Where a servo's lead leaves its plastic case, something has to take the tugs and bends so that the solder joints inside don't. The lead is three wires side by side, each 1.3 mm in diameter. It passes through an end wall 1.3 mm thick, in a notch 5.6 mm wide and 2.9 mm high. The notch is open at the top until the other half of the case closes it. Inside, a circuit board lies 1.55 mm below the lead's centre line. The piece is threaded onto the lead before soldering and enters the notch as the case is closed. It should also keep dust out, from -10 to +65 °C, in a run of 30,000 a year.

A soft piece can grip the wires and fill the notch at once, so this is TPE, injection moulded. The mould parts along the middle, and a slide forms the way for the lead.

That way is 3.75 x 1.15 mm, 0.15 mm less than the three wires each way, so it holds them. The neck fits the notch's width but is 3.3 mm high in a 2.9 mm opening. Closing the case squeezes it by 0.4 mm, which tightens the grip and shuts out dust.

A collar on each side of the wall stops the piece from sliding through. The outer one is 8.4 x 4.2 x 1 mm. The inner one is 7.6 mm wide and 1.5 mm thick, but only 2.9 mm high, so it clears the board by 0.1 mm. Outside, a snout of 6 x 3.2 mm reaches 5.1 mm from the wall and tapers slightly, to spread the bend in the lead.

CAD program (OpenSCAD, mm):

```openscad
// Strain relief. Its origin lies on the outside of the end wall; the lead runs along x.

$fn = 96;
eps = 0.01;

WALL = 1.3;
WIRE_D = 1.3;
// the relief grips the lead, and the seam squeezes its neck
LEAD_GRIP = 0.15;
NECK_SQUEEZE = 0.4;
INNER_COLLAR_T = 1.5;
NECK_W = 5.6;
NECK_H = 2.9;
SNOUT_W = 6;
SNOUT_H = 3.2;
SNOUT_L = 5.1;
COLLAR_W = 8.4;
COLLAR_H = 4.2;
COLLAR_T = 1;
CORNER_R = 0.6;
SNOUT_TAPER = 1;  // degrees per side

// extrudes a profile, drawn in y and z, from x0 to x1
module along_x(x0, x1) {
    translate([x0, 0, 0])
        rotate([90, 0, 90])
            linear_extrude(height = x1 - x0)
                children();
}

module lead_way() {
    w = 3 * WIRE_D - LEAD_GRIP;
    h = WIRE_D - LEAD_GRIP;
    hull()
        for (s = [-1, 1])
            translate([s * (w - h) / 2, 0])
                circle(d = h);
}

module collar() {
    along_x(-COLLAR_T, 0)
        offset(r = CORNER_R)
            square([COLLAR_W - 2 * CORNER_R, COLLAR_H - 2 * CORNER_R], center = true);
}

module snout() {
    hull()
        for (sy = [-1, 1], sz = [-1, 1])
            translate([0, sy * (SNOUT_W / 2 - CORNER_R), sz * (SNOUT_H / 2 - CORNER_R)])
                rotate([0, -90, 0])
                    cylinder(h = SNOUT_L, r1 = CORNER_R, r2 = CORNER_R - SNOUT_L * tan(SNOUT_TAPER));
}

difference() {
    union() {
        collar();
        snout();
        // neck and inner collar
        along_x(0, WALL + 0.05)
            square([NECK_W, NECK_H + NECK_SQUEEZE], center = true);
        along_x(WALL + 0.05, WALL + 0.05 + INNER_COLLAR_T)
            square([COLLAR_W - 0.8, NECK_H], center = true);
    }
    along_x(-SNOUT_L - eps, SNOUT_L)
        lead_way();
}
```
